Upper half of the housing for a depth camera on a robot's wrist. People take hold of it when they guide the arm by hand. Take x from the tool's axis and z from the tool face, pointing away from the arm.

- It hangs on a bracket's flat nose at x = 75.2, which has one M4 nut behind it at y = 0, z = 8.9. The nose is about 63 wide, and its flat underside lies at z = 19.4. From there the nose leans 1° outward toward the arm.
- The lower half meets it at z = 58.4: outline x = 68 to 114, 139 long, 20 corners. Its front corners are hollowed by spheres of radius 81 about x = 162.5, y = ±118.8, z = 65.4, and a sphere of radius 18 about x = 97.5, y = 0 on the joint swells its front. It has three M2 inserts at x = 109, y = -33, 0 and 33.
- The camera, 25 x 90, lies in the lower half with its top at z = 58.9. It carries a foam pad, 18 x 60 x 0.8, that should be lightly pressed.
- The screws must be reachable with the case hanging in place.
- Light hand forces, no sharp edges, white. 4,000 a year.

Hands, a screwdriver and the camera each shape this shell. It is PC-ABS, moulded with 2.5 mm walls, and, but for its dimples, tapers upward from the joint so that it leaves the tool.

For hands, each front corner has a shallow finger dimple of 81 mm radius, with a thumb bulge between them. The edges of the recess, the top, the tab's front and the scoop that leads to its screw are rounded by 1 mm, for square ones would be sharp where hands take hold. The nose leaves most of the back edges of hump and tab bare, for the hump is wider than the nose and the tab stands about 4 mm above it; a note on the drawing has them broken by 0.5 mm in the tool.

For the screwdriver, the front is cut back to x = 100 over a width of 76 mm. That leaves a shelf 12 mm above the joint for three M2 x 16 screws, clear of the hump above, which ends at x = 98. A hump that overhung the recess to x = 103 would be 5.7 mm thick in front, not 2.5, and would show sink marks. Without an overhang, the recess also leaves the tool upward and needs no slide.

For the camera, two ribs at y = ±17 end level with the joint. They leave 0.5 mm over the camera and press the 0.8 mm pad.

The hump rises to a tab, 3.7 mm thick at its screw, that lies flat on the bracket's nose, with the M4 head partly sunk in it. That keeps 2.5 mm under the head; a solid tab of 5.8 mm would show sink marks. The screw is an M4 x 10, which the bracket's designer is asked to list, for a 12 would reach 2 mm too deep into the bracket. Behind the tab, the case's top reaches 3 mm under the nose, 2.2 of them flat, and this ledge stops the case from turning about its one screw. The screw's hole needs a side core. The dimples are deepest at the joint, which makes an undercut of 2.5 mm for the upper half of the tool. They face down, so the half with the core can form them, with the parting line raised about 14 mm round each.

The model, in CadQuery:

```python
"""Camera case. x runs from the tool's axis; z points toward the arm, and the tool face lies at z = -99.6."""

import math
import cadquery as cq

CLEARANCE = {2: 2.4, 2.5: 2.9, 3: 3.4, 4: 4.5, 5: 5.5, 6: 6.6, 8: 8.5}
HOLDER_WALL = 2.5
NOSE_SINK = 1.2
HOLDER_DRAFT = 1
COLLAR_TOP = -91.5
NOSE = 75.2
NOSE_SCREW_Z = -108.5
TAB_T = 3.9  # its faces lean together, which leaves 3.7 at the screw
EDGE_ROUND, RECESS_CORNER = 1, 2  # where hands take hold, and inside the recess; the back edges of hump and tab are broken by 0.5 in the tool
CASE_TOP, CASE_SPLIT, CASE_WINDOW = -119, -158, (100, 38, -146, -134)  # the window's back, half width and floor, and the hump's root
CASE_UPPER = [(CASE_SPLIT, 68, 114, 69.5, 20), (-141, 68.8, 113.1, 68.6, 19.5), (-127, 70.5, 111, 67, 17.5), (CASE_TOP, 72.2, 107, 64.5, 14)]  # z, back, front, half length, corner
HUMP_FRONT, HUMP_TOP, HUMP_HALF = 98, -107, 40
DIMPLE_AT, DIMPLE_R = (162.5, 118.8, -165), 81
BEZEL_GATE = (69.3, 12)  # each half is relieved over the other's gate
CASE_SCREWS = [(109, y) for y in (-33, 0, 33)]
CAMERA_AT = (91, 0, -171)


def tan(degrees):
    return math.tan(math.radians(degrees))


def taper(places, radius, start, stop, draft):
    """Round cores that narrow from start to stop."""
    core = cq.Solid.makeCone(radius, radius - (stop - start) * tan(draft), stop - start)
    return cq.Workplane("XY", origin=(0, 0, start)).pushPoints(places).eachpoint(lambda loc: core.moved(loc), True)


def lean(z):
    """How far the holder's walls have drawn in at a height."""
    return (z - CASE_TOP) * tan(HOLDER_DRAFT)


def rib_cuts(places, long, thick, root, crest):
    """Ribs or bosses, thinnest at their crest."""
    section = cq.Sketch().push(places).rect(long, thick).reset().vertices().fillet(0.4 * min(long, thick))
    return cq.Workplane("XY", origin=(0, 0, crest)).placeSketch(section).extrude(root - crest, taper=-HOLDER_DRAFT)


def between_faces(back, front, front_leans=1):
    """A slab across the holder, with drafted faces."""
    low, high = CASE_TOP - 20, COLLAR_TOP + 1
    return (
        cq.Workplane("XZ", origin=(0, 50, 0))
        .polyline([
            (back + lean(low), low),
            (front + front_leans * lean(low), low),
            (front + front_leans * lean(high), high),
            (back + lean(high), high),
        ])
        .close()
        .extrude(100)
    )


def case_body(inset=0):
    """Half the camera's case, with a finger dimple in each front corner and a thumb bulge between them; inset: the room in it."""
    deep, (x, y, level) = CASE_TOP - CASE_SPLIT, DIMPLE_AT
    sections = []
    for z, back, front, half, corner in CASE_UPPER:
        centre = ((back + front) / 2, 0, z - (z - CASE_SPLIT) * inset / deep)
        section = cq.Workplane("XY", origin=centre).rect(front - back - 2 * inset, 2 * (half - inset)).val()
        sections.append(section.fillet2D(corner - inset, section.Vertices()))
    body = cq.Workplane(obj=cq.Solid.makeLoft(sections))
    dimples = [(x, -y), (x, y)]
    if inset:
        bosses = [(at + 3, across) for at, across in CASE_SCREWS]
        return (
            body
            .cut(taper(dimples, DIMPLE_R + 1.8, CASE_SPLIT, CASE_TOP, -HOLDER_DRAFT))
            .cut(rib_cuts(bosses, 11.5, 5.5, CASE_TOP, CASE_SPLIT))
        )
    bulge = cq.Workplane(cq.Plane((CASE_UPPER[0][2] - 16.5, 0, CASE_SPLIT), (-1, 0, 0), (0, 0, 1))).sphere(18, angle1=0)
    return body.cut(cq.Workplane("XY", origin=(0, 0, level)).pushPoints(dimples).sphere(DIMPLE_R)).union(bulge)


def case_window(grow):
    """The recess in the case's front, drafted both upward and forward."""
    back, half, floor, _ = CASE_WINDOW
    points = [(-grow, -grow), (25, -grow - 0.4), (25, 45), (-grow - 0.8, 45)]
    ends = []
    for side in (-1, 1):
        lean_out = side * tan(HOLDER_DRAFT)
        across = cq.Plane((back, side * (half + grow), floor), (1, lean_out, 0), (lean_out, -1, lean_out))
        ends.append(cq.Wire.makePolygon([across.toWorldCoords(p) for p in points], close=True))
    return (
        cq.Workplane(obj=cq.Solid.makeLoft(ends, True))
        .edges()
        .filter(lambda e: e.Center().x < 120 and e.Center().z < CASE_TOP)
        .fillet(RECESS_CORNER + grow)
    )


def case_hump(inset):
    roof, front, top, half = CASE_WINDOW[3], HUMP_FRONT - inset, HUMP_TOP - inset, HUMP_HALF - inset
    hump = (
        cq.Workplane("XZ", origin=(0, half, 0))
        .polyline([(NOSE - 2, roof - 0.5), (front, roof), (front - 0.4, top), (NOSE - 2, top)])
        .close()
        .extrude(2 * half)
        .edges("|Y")
        .edges(">(1,0,1)")
        .fillet(20 - inset)
        .edges()
        .filter(lambda e: abs(e.Center().y) > half - 1 and e.Center().x > NOSE and e.Center().z > roof + 0.1)
        .fillet(11 - inset)
    )
    # the scoop that leads to the screw
    hump = hump.cut(cq.Workplane("YZ", origin=(NOSE - 2, 0, HUMP_TOP + 2)).ellipse(24 + inset, 10 + inset).extrude(40))
    if not inset:  # the scoop's edge
        hump = (
            hump.edges()
            .filter(lambda e: abs(e.Center().y) < 24 and e.Center().x > NOSE - 1 and e.Center().z > HUMP_TOP - 9)
            .fillet(EDGE_ROUND)
        )
    return hump.intersect(between_faces(NOSE + inset, 120))


def case_outside():
    tab = (
        cq.Workplane("YZ", origin=(NOSE - 2, 0, NOSE_SCREW_Z - 4))
        .ellipse(28, 14)
        .extrude(10)
        .intersect(between_faces(NOSE, NOSE + TAB_T + 0.2, -1))
        .faces(">X")
        .edges()
        .fillet(EDGE_ROUND)
    )
    case = case_body().cut(case_window(0))
    mouth = case.edges().filter(
        lambda e: e.Center().x > 110 and abs(e.Center().y) < 39 and e.Center().z > CASE_WINDOW[2] - 1
    )
    return case.faces(">Z").edges().add(mouth).fillet(EDGE_ROUND).union(case_hump(0)).union(tab)


def case_room():
    ribs = [(CAMERA_AT[0], y) for y in (-17, 17)]
    return (
        case_body(HOLDER_WALL)
        .union(case_hump(HOLDER_WALL))
        .cut(case_window(HOLDER_WALL))
        .union(taper([BEZEL_GATE], 4, CASE_SPLIT, CASE_SPLIT + 0.3, 20))
        .cut(rib_cuts(ribs, 60, 1, HUMP_TOP, CASE_SPLIT))  # they press on the camera's pad
        .union(taper(CASE_SCREWS, CLEARANCE[2] / 2 + 0.15, CASE_SPLIT, CASE_WINDOW[2], 0.5))
    )


def case_hole():
    """A hole back from the screw's seat, with the room for its head, as a side core leaves them."""
    d, head = CLEARANCE[4], 8
    return (
        cq.Workplane("XZ", origin=(NOSE + TAB_T - NOSE_SINK, 0, NOSE_SCREW_Z))
        .polyline([(50, 0), (50, head / 2 + 1), (0, head / 2), (0, d / 2), (-TAB_T, d / 2), (-TAB_T, 0)])
        .close()
        .revolve(360, (0, 0, 0), (1, 0, 0))
    )


result = case_outside().cut(case_room()).cut(case_hole())
```
